The pump of a pool robot must draw only water that has passed the filter baskets. This piece encloses them. Datum: x from the centre plane, y rearward from midway between the axles, z up from the ground line.

- Chassis: floor at z 17.2; four bosses for 2.9 mm screws at (±127.5, 56) and (±127.5, 134), tops at z 24. At the rear, a shelf at z 71 on a back wall that closes everything below it; a flap shuts its drains under suction. Two gussets on this wall, at x ±119, meet the chamber's side walls; their front edges lean from y 158.7 at the floor to y 162.5 at z 71. Lips 4 mm high stand on the floor from y 13.8 and on the shelf up to y 171.3, x ±104. Floor ribs up to z 23.5, at y 26, 91 and 146 and at x ±104, have gaps for the chamber's walls, with 0.25 mm play on the inside.
- Outer basket: hangs by its rim, underside at z 170. There it is 220 mm wide, from y 26 to 166 in the middle. Its front slopes back to y 29 at z 109.
- Pump cowl: ends 0.5 mm ahead of the front, at y 13.1, up to z 164, taking water over x ±57.5, z 109 to 160.
- Sealed box: 6 mm bosses hang at (±36, 8), z 93 to 100.

15 m³/h; suction 2 kPa with clean baskets, up to 5 kPa when blocked. 20,000 a year.

Suction pulls the walls inward, so the joints should close under it. The feet of the front and rear walls stand outside the chassis's lips, 0.4 mm off, and are drawn against them. At x ±104 the floor ribs stop the front one after 0.25 mm, so between them it has to bow 0.15 mm further to meet its lip. The port weakens the front wall, so two eyes below its sill hook round the box's bosses and hold it forward.

The piece is an ABS moulding with 2.4 mm walls, wider at the foot for draft. A deck at z 164.2 carries a collar up to z 170, on which the basket's rim seats. The back wall of the chassis does the rest below the shelf, so the chamber is cut away there.

Water reaches the port from below and from both sides, past a basket 10 to 14 mm away. That leaves 115 × 14 + 2 × 51 × 12.2 = 2,850 mm², or 1.5 m/s.

There are no seals, so some water will pass the filter. Most of it comes in between the front and the pump cowl, where suction does not close the 0.5 mm gap: round the port that is about 2 × (115 + 51) × 0.5 = 166 mm², which at 2 kPa lets in 0.6 × 2 m/s × 166 mm² = 0.2 l/s, or 5% of the flow. This misses the need for filtered water only: a 1.5 mm strip of soft foam rubber, stuck to the front round the port, must fill the gap and follow the wall when suction draws it back. What then still leaks in at the other joints is to be measured. At 5 kPa the front wall takes about 0.005 × (236 × 147 − 115 × 51) = 144 N; how far the flat walls bow is to be tested.

CAD program (CadQuery, mm):

```python
"""Filter chamber."""

from math import cos, radians, tan
import cadquery as cq

SIDES = (-1, 1)
DRAFT = 1
LEAST_DRAFT = 0.7
HULL_X = 158.5
BELTLINE = 71
CLEAR_S = 3.3
FLOOR_Z = 14
TUB_WALL = 3.2
BACK_Y = 166
BASKET_X, BASKET_FRONT, FRONT_R = 110, 25, 11  # the front stands 10 to 14 off the pump's port: 2850 mm2 round its rim
BASKET_REAR, CORNER_R, REAR_R = [(111, 148), (0, 177)], 34, 316  # the rear wall's corner and middle, before they are rounded
BASKET_DRAFT, SIDE_DRAFT, BASKET_WALL = 3, 1.2, 2
RIM_Z = 186
OUTER_RIM_Z = 172
CHAMBER_X, CHAMBER_Y, CHAMBER_R, CHAMBER_WALL, DECK_Z = 118, (13.6, 172.4), 8, 2.4, 164.2
CHAMBER_SCREWS, PORT_X, PORT_Z = [(127.5, 56), (127.5, 134)], 57.5, (109, 160)
EYE_Z, EYE_W, EYE_FRONT, EYE_SLOT = 95, 16, 1.6, (8.6, 6.6)  # its two eyes under the port, which hook round screw bosses of the sealed box
BOX_Z = 25
BOX_SCREWS = [(26, -140), (84, -140), (140, -135), (140, -83), (84, -77), (83, -37), (78, 3), (36, 8)]
CHAMBER_EYES = [(side * BOX_SCREWS[-1][0], BOX_SCREWS[-1][1]) for side in SIDES]


def lean(height, angle=DRAFT):
    return abs(height) * tan(radians(angle))


def frame(x, y, z, r, grow=0.0):
    """A level rectangle, x to both sides and between the limits y, with corners of radius r, grown all round."""
    return cornered([(-x, y[0]), (x, y[0]), (x, y[1]), (-x, y[1])], z, [r] * 4, grow)


def cornered(points, z, radii, grow=0.0):
    """A level convex polygon, given anticlockwise, with rounded corners, grown all round."""
    points = [cq.Vector(*p, z) for p in points]
    arcs, ends = [], []
    for before, p, after, r in zip(points[-1:] + points, points, points[1:] + points[:1], radii):
        u, v = (p - before).normalized(), (after - p).normalized()
        turn = u.getAngle(v)
        out = (u + v).cross(cq.Vector(0, 0, 1)).normalized()
        p = p + out * (grow / cos(turn / 2))
        r = r + grow
        reach = r * tan(turn / 2)
        start, end = p - u * reach, p + v * reach
        arcs.append(cq.Edge.makeThreePointArc(start, p - out * (r * (1 / cos(turn / 2) - 1)), end))
        ends.append((start, end))
    edges = []
    for arc, (_, a), (b, _) in zip(arcs, ends, ends[1:] + ends[:1]):
        edges += [arc, cq.Edge.makeLine(a, b)]
    return cq.Wire.assembleEdges(edges)


def skinned(*wires):
    return cq.Workplane(obj=cq.Solid.makeLoft(list(wires), True))


def mirrored(points):
    return [(side * x, y) for x, y in points for side in SIDES]


def chamber_outline(z, grow=0.0):
    return frame(CHAMBER_X, CHAMBER_Y, z, CHAMBER_R, grow + lean(DECK_Z - z))


def chamber_body(z0, z1, grow=0.0):
    return skinned(chamber_outline(z0, grow), chamber_outline(z1, grow))


def gusset_edge(z, play=0.0):
    """The chamber's side walls end on two gussets of the back wall, which lean so."""
    return BACK_Y - TUB_WALL - 0.3 - lean(1, 4) * (BELTLINE - z) - play, z


def basket_plan(z, grow=0.0, front=BASKET_FRONT):
    corner, middle = BASKET_REAR
    points = [(corner[0], front), corner, middle, (-corner[0], corner[1]), (-corner[0], front)]
    return cornered(points, z, [FRONT_R, CORNER_R, REAR_R, CORNER_R, FRONT_R], grow)


def basket_body(z0, z1, grow=0.0):
    """The outer basket's outside, grown all round. Its rear wall and corners have one section at every height."""

    def level_at(z):
        drop = RIM_Z - z
        return frame(BASKET_X - lean(1, SIDE_DRAFT) * drop, (BASKET_FRONT + lean(1, BASKET_DRAFT) * drop, 200), z, FRONT_R, grow)

    hinge_y = BASKET_REAR[0][1]
    rear = (
        cq.Workplane(obj=basket_plan(0, grow, -20))
        .toPending()
        .extrude(230)
        .rotate((0, hinge_y, RIM_Z), (1, hinge_y, RIM_Z), -BASKET_DRAFT)
    )
    return skinned(level_at(z0), level_at(z1)).intersect(rear)


def make_filter_chamber():
    """Stands on the floor round the baskets. Their rim seats on its collar, so the pump draws through the port in its front what has passed the baskets, and the little that leaks in at the joints.
    Two eyes hold the port's sill to the sealed box against the suction."""
    floor, seat, ear = FLOOR_Z + TUB_WALL, OUTER_RIM_Z - BASKET_WALL, BOX_Z - 1
    chamber = chamber_body(floor, DECK_Z).union(skinned(basket_plan(DECK_Z, 1.9), basket_plan(seat, 1.75)))

    ear_x0, ear_x1 = CHAMBER_X + 1, CHAMBER_SCREWS[0][0] + 4.5
    ears = (
        cq.Workplane("XY", origin=(0, 0, ear))
        .pushPoints(mirrored([((ear_x0 + ear_x1) / 2, y) for _, y in CHAMBER_SCREWS]))
        .rect(ear_x1 - ear_x0, 10)
        .extrude(2.4)
    )
    chamber = chamber.union(ears)

    inside = chamber_body(floor - 1, DECK_Z - CHAMBER_WALL, -CHAMBER_WALL).edges(">Z").fillet(CHAMBER_WALL / 2)
    chamber = chamber.cut(inside).cut(basket_body(DECK_Z - CHAMBER_WALL - 1, seat + 1, 0.5))
    chamber = chamber.cut(over_back_wall()).cut(port())

    screw_holes = (
        cq.Workplane("XY", origin=(0, 0, ear - 1))
        .pushPoints(mirrored(CHAMBER_SCREWS))
        .circle(CLEAR_S / 2)
        .extrude(4)
    )
    chamber = chamber.cut(screw_holes)

    eyes = (
        cq.Workplane("XZ", origin=(0, CHAMBER_Y[0], 0))
        .pushPoints([(x, EYE_Z + CHAMBER_WALL / 2) for x, _ in CHAMBER_EYES])
        .rect(EYE_W, CHAMBER_WALL)
        .extrude(CHAMBER_Y[0] - EYE_FRONT, taper=LEAST_DRAFT)
    )
    slots = (
        cq.Workplane("XY", origin=(0, 0, EYE_Z))
        .pushPoints(CHAMBER_EYES)
        .slot2D(*EYE_SLOT)
        .extrude(CHAMBER_WALL, taper=-10)
    )
    return chamber.union(eyes).cut(slots)


def over_back_wall():
    """What the chamber leaves to the chassis's back wall, with its drains and gussets."""
    top = BELTLINE + 0.15
    return (
        cq.Workplane("YZ")
        .polyline([gusset_edge(FLOOR_Z, 0.2), gusset_edge(top, 0.2), (190, top), (190, FLOOR_Z)])
        .close()
        .extrude(HULL_X, both=True)
    )


def port():
    return (
        cq.Workplane("XY", origin=(-PORT_X, 0, PORT_Z[0]))
        .box(2 * PORT_X, CHAMBER_Y[0] + CHAMBER_WALL + 0.3, PORT_Z[1] - PORT_Z[0], centered=False)
    )


result = make_filter_chamber()
```
